The base of a mobile robot is closed on top by several lift-off covers. This one closes the front right corner. Distances run from the base's middle; heights are above the floor. Right is the right hand of someone who stands before the robot and faces it.

- It sits on a body band whose flat top, at height 138 mm, ends 530 mm to the right and 550 mm ahead, with a corner radius of 180 mm.
- Neighbouring covers meet it at lines 300 mm to the right and 125 mm ahead, with a 1 mm gap.
- Three steel screw heads on the band reach height 143 mm, at 335 right, 519 ahead and at 500 right, 280 and 148 ahead. They may serve to hold it.
- Wheel parts below move up to 135 mm, all of them more than 310 mm to the right. With the deck down, a scanner above hangs to 181 mm.
- Under the cover's inner corner the steel chassis floor is free, at height 35 mm.
- It must lift off by hand, without tools.
- Load: its own weight and wiping.
- Ten a year, painted to match.

At ten a year an injection tool would never pay, and the shape is a shallow tray with a large rounded corner, which suits vacuum forming. ABS forms well and takes paint.

The cover is 3 mm thick. Its top is at 150 mm, 31 mm under the scanner, and its underside at 147 mm leaves 4 mm over the screw heads: room for a flat magnet on each of the two front ones. So no screw shows, and none has to be undone.

The rim runs along the two outer sides only, down to 0.25 mm above the band, which steadies the cover when it is pressed near those sides. It keeps 2 mm inside the band's flat top, with a corner radius of 178 mm. Walls lean 3° to release from the mould, and the upper edge is rounded to 10 mm. The two inner edges are trimmed flat, half a millimetre short of the joint lines.

On rim and magnets alone, the cover would tip when its inner corner is wiped. That corner lies 200 mm outside the line between the rim's two ends, and the magnets only 17 and 49 mm inside it: 10 N on the corner would ask 10 × 200 / (17 + 49) = 30 N of each magnet, more than one 4 mm thick gives on a screw head. So a steel post is asked of the chassis designer, 12 mm thick and 112 mm high, on the chassis floor and 15 mm in from both inner edges. The corner then lies only 16 mm outside the lines from the post to the rim's ends. There 10 N turns the cover with 160 N mm, and its own weight of 3 N, over 90 mm inside those lines, holds it with 270. A leg that long on the cover itself could not be lifted out under the lowered deck.

An ABS strip, 3 mm thick and 20 mm high, is bonded on edge under the long inner edge, ending 50 mm short of the front, clear of the band. Counted as a beam from post to rim, a 100 mm breadth of bare sheet would bend 28 mm there under 10 N midway; the strip by itself bends 3 mm. The short inner edge bends 4 mm by the same count, and does without. The strip hangs to 127 mm, but reaches only 304 mm to the right, clear of the wheel parts. With the deck down the cover still comes out: 20 mm up brings the strip level with the top of the post, which stands 4 mm above the screw heads, and 31 mm are free.

A rounded edge and gaps of 0.25 and 1 mm give fingers no hold. So a nylon ribbon, 15 mm wide and 0.3 mm thick, is bonded under the short inner edge, 450 mm to the right, and 25 mm of it comes up through the 1 mm gap as a tab. Pulled there, the cover turns about its front rim, 422 mm away. The magnets lie 29 and 268 mm from that rim and the centre of mass 223 mm, so the pull is at most (30 × (29 + 268) + 3 × 223) / 422 = 23 N.

CAD program (FreeCAD, mm):

```python
"""Top front right. From the base's middle, x runs to the right and y to the rear, so that ahead is -y; z is the height above the floor."""

import FreeCAD as App
import Part
from FreeCAD import Vector
import math

SEAM = 1
WALL, DRAFT = 3, 3
BASE_W, BASE_L, BASE_R = 1100, 1140, 200
BAND_Z = 138
TOP_Z = 150
TOP_EDGE = 10
TOP_INSET = 22
SEAM_X, SEAM_SIDE_Y = 300, -125
STRIP_H, STRIP_FRONT = 20, -498  # the strip that stiffens the long inner edge, and where it ends in front


def block(xs, ys, zs):
    return Part.makeBox(xs[1] - xs[0], ys[1] - ys[0], zs[1] - zs[0], Vector(xs[0], ys[0], zs[0]))


def outline(less, z):
    """The front right quarter of the base's plan, drawn in by less, at height z."""
    w, l, r = BASE_W / 2 - less, BASE_L / 2 - less, BASE_R - less
    a, b = Vector(w - r, -l, z), Vector(w, r - l, z)
    mid = Vector(w - r + r * math.sqrt(0.5), r - l - r * math.sqrt(0.5), z)
    return Part.Wire([
        Part.makeLine(Vector(0, 0, z), Vector(0, -l, z)),
        Part.makeLine(Vector(0, -l, z), a),
        Part.Arc(a, mid, b).toShape(),
        Part.makeLine(b, Vector(w, 0, z)),
        Part.makeLine(Vector(w, 0, z), Vector(0, 0, z)),
    ])


def tub(rim_z, floor_z, inset, edge, wall, past=0):
    """A quarter of a drafted body on the base's plan, widest at its rim; with wall, the room inside; past runs it on beyond the rim."""
    slope = math.tan(math.radians(DRAFT))
    low, high = rim_z - past, floor_z - wall
    body = Part.makeLoft([
        outline(inset + wall - past * slope, low),
        outline(inset + wall + (high - rim_z) * slope, high),
    ], True, True)
    # the outer edges of the lid, without the two that run through the base's middle
    rounded = [e for e in body.Edges
               if abs(e.CenterOfMass.z - high) < 0.01 and e.CenterOfMass.x > 1 and e.CenterOfMass.y < -1]
    return body.makeFillet(edge - wall, rounded)


def top_body(wall=0, past=0):
    """The flat lid from which this cover is cut."""
    return tub(BAND_Z, TOP_Z, TOP_INSET, TOP_EDGE, wall, past)


xs = (SEAM_X + SEAM / 2, BASE_W)
ys = (-BASE_L, SEAM_SIDE_Y - SEAM / 2)

p = top_body().cut(top_body(WALL, 5))
p = p.common(block(xs, ys, (BAND_Z + SEAM / 4, 2 * TOP_Z)))
strip = block((xs[0], xs[0] + WALL), (STRIP_FRONT, ys[1]), (TOP_Z - WALL - STRIP_H, TOP_Z - WALL))  # bonded on edge; the ribbon tab goes under the short inner edge

result = p.fuse(strip).removeSplitter()
Part.show(result)
```
